Something has to keep the aiming ball of a hot tub jet in its seat, and with enough friction that it stays where a finger leaves it. The jet pushes sideways at the spout's tip with up to 2 N, 38 mm from the ball's centre.

From that centre, with z rearward, in mm: the ball is 38 across, ABS, with a spout of radius 12 pointing forward that tilts 18° any way. The seat behind it has a hoop round its mouth, 43.2 across, from z 1.5 to 4.5, with its rear edge bevelled 0.7 at 45°. The face of the jet leaves a space 53.9 wide, down to a floor at z −12.9; a ring on that floor, 37 inside, reaches back to z −9.1 and can back up whatever lies inside it.

A user may pull the spout with 100 N. The water is chlorinated, up to 40 °C. We can't mould threads that need unscrewing. Yearly need: 100,000.

Friction needs a lasting spring force, and a metal spring would be one more part in chlorinated water. I mould the springs: a polypropylene crown of eight fingers, 1.5 mm thick, shaped to reach 0.6 mm into the ball, so that they stay bent and press it into its seat. I estimate 50 N in all when new; polypropylene relaxes, so the aim has to be tested after a long warm soak.

The fingers end 3° short of the fully tilted spout, and their tips lie inside the face's ring, which catches them if a pull spreads them.

Without threads, a bead all round the skirt snaps over the hoop at any angle. It catches by 0.5 mm, a strain of 0.5/21.6 = 2.3%, and its ramp draws the crown tight on the bevel. The same small catch lets a stripper ring push the part off its core, so the mould needs only two plates. Blades in the cavity form the slits, which widen toward the front for draft.

CAD program (FreeCAD, mm):

```python
"""Front cage."""

from math import asin, copysign, cos, degrees, radians, sin, sqrt, tan
import FreeCAD as App
import Part
from FreeCAD import Vector

PLAY, SNUG, EASE = 0.2, 0.05, 0.1  # between mouldings that pass, and that locate each other; draft over a short wall
BALL_R = 19
TILT = 18
SPOUT_R = 12
CAGE_WALL, LIP_CLEAR = 1.5, 3
FINGERS, FINGER_SLIT, PINCH = 8, 2, 0.6  # the front cage's spring fingers press the ball into its socket and keep the aim; drawn unbent, PINCH into the ball
HOOP_R, HOOP_FROM, HOOP_TO, BEAD, SKIRT_L = 21.6, 1.5, 4.5, 0.5, 7  # the front cage's bead snaps over the rear cage's hoop at any angle
SOCKET_R = BALL_R + PLAY / 2
SKIRT_BORE, FLANGE_Z = HOOP_R + SNUG, HOOP_FROM - CAGE_WALL
ROOT_R, ROOT_Z, TIP_R = SOCKET_R + PLAY, FLANGE_Z - 1, BALL_R - PINCH
ORIGIN, AXIS = Vector(0, 0, 0), Vector(0, 0, 1)


def polar(radius, angle):
    return radius * cos(radians(angle)), radius * sin(radians(angle))


def left(v):
    """The unit vector a quarter turn to the left of v."""
    return Vector(-v.y, v.x, 0).normalize()


def round_corner(corner, radius, before, after):
    """Start, middle and end of the arc that rounds a corner between two sides, of which at most one is an arc."""
    normals = [(corner - centre) * (1 / bend) if bend else left(chord) for chord, bend, centre in (before, after)]
    offset = copysign(radius, normals[0].cross(normals[1]).z)
    if before[1] or after[1]:
        normal, (_, bend, centre) = (normals[1], before) if before[1] else (normals[0], after)
        base, along = corner + normal * offset, left(normal)
        foot = (centre - base).dot(along)
        reach = sqrt((bend + offset) ** 2 - (centre - base).dot(normal) ** 2)
        middle = base + along * min(foot - reach, foot + reach, key=abs)
    else:
        middle = corner + (normals[0] + normals[1]) * (offset / (1 + normals[0].dot(normals[1])))
    start, end = (
        centre + (middle - centre) * (bend / (bend + offset)) if bend else middle - normal * offset
        for normal, (_, bend, centre) in zip(normals, (before, after))
    )
    return start, middle + (corner - middle).normalize() * radius, end


def profile(*corners):
    """A closed face through the axis. (r, z, radius) is a rounded corner; a lone number is the radius of a clockwise arc to the next corner."""
    points, radii, bends = [], [], []
    for corner in corners:
        if isinstance(corner, tuple):
            points.append(Vector(corner[0], corner[1], 0))
            radii.append(corner[2] if len(corner) == 3 else None)
            bends.append(None)
        else:
            bends[-1] = corner

    sides = []  # chord, signed radius and centre
    for start, end, bend in zip(points, points[1:] + points[:1], bends):
        chord, centre = end - start, None
        if bend:
            height = sqrt(bend**2 - (chord.Length / 2) ** 2)
            centre = (start + end) * 0.5 - left(chord) * copysign(height, bend)
        sides.append((chord, bend, centre))

    rounds = [
        round_corner(point, radius, sides[i - 1], sides[i]) if radius else (point, point, point)
        for i, (point, radius) in enumerate(zip(points, radii))
    ]
    edges = []
    for i, (_, bend, centre) in enumerate(sides):
        if radii[i]:
            edges.append(Part.Arc(*rounds[i]).toShape())
        start, end = rounds[i][2], rounds[(i + 1) % len(rounds)][0]
        if bend:
            middle = centre + ((start + end) * 0.5 - centre).normalize() * abs(bend)
            edges.append(Part.Arc(start, middle, end).toShape())
        else:
            edges.append(Part.LineSegment(start, end).toShape())
    return Part.Face(Part.Wire(edges)).rotated(ORIGIN, Vector(1, 0, 0), 90)


def cage_lip(radius):
    """Where the front cage ends on a sphere about the ball's centre, LIP_CLEAR degrees short of the fully tilted spout."""
    return polar(radius, degrees(asin(SPOUT_R / radius)) + TILT + LIP_CLEAR - 90)


skirt, bead, catch = SKIRT_BORE + CAGE_WALL, HOOP_R - BEAD, HOOP_TO - PLAY - SNUG
cage = profile(
    (ROOT_R + 2 * EASE, HOOP_FROM), (ROOT_R, ROOT_Z), BALL_R, (*cage_lip(TIP_R), 0.4), (*cage_lip(TIP_R + CAGE_WALL), 0.3),  # fingers
    -BALL_R - CAGE_WALL, (ROOT_R + CAGE_WALL, ROOT_Z), (ROOT_R + CAGE_WALL + SNUG, FLANGE_Z, 0.4),
    (skirt - EASE, FLANGE_Z, 1), (skirt + EASE, SKIRT_L), (SKIRT_BORE + PLAY, SKIRT_L),  # skirt
    (bead, catch + 0.5), (bead, catch), (SKIRT_BORE, catch - BEAD - SNUG), (SKIRT_BORE, HOOP_FROM, 0.4),  # bead, ramped to draw tight
).revolve(ORIGIN, AXIS, 360)
cage = cage.rotated(ORIGIN, AXIS, 180 / FINGERS)  # the seam falls in a slit

# Slits between the fingers
slit_top = ROOT_Z + 0.3
slit_end = FINGER_SLIT / 2 - 12 / tan(radians(88.5))
slit = profile(
    (-FINGER_SLIT / 2, slit_top - 12), (FINGER_SLIT / 2, slit_top - 12),
    (slit_end, slit_top, 0.6), (-slit_end, slit_top, 0.6),
).extrude(Vector(0, -skirt, 0))
for k in range(FINGERS):
    cage = cage.cut(slit.rotated(ORIGIN, AXIS, 90 + 360 * (k + 0.5) / FINGERS))

result = cage
Part.show(result)
```
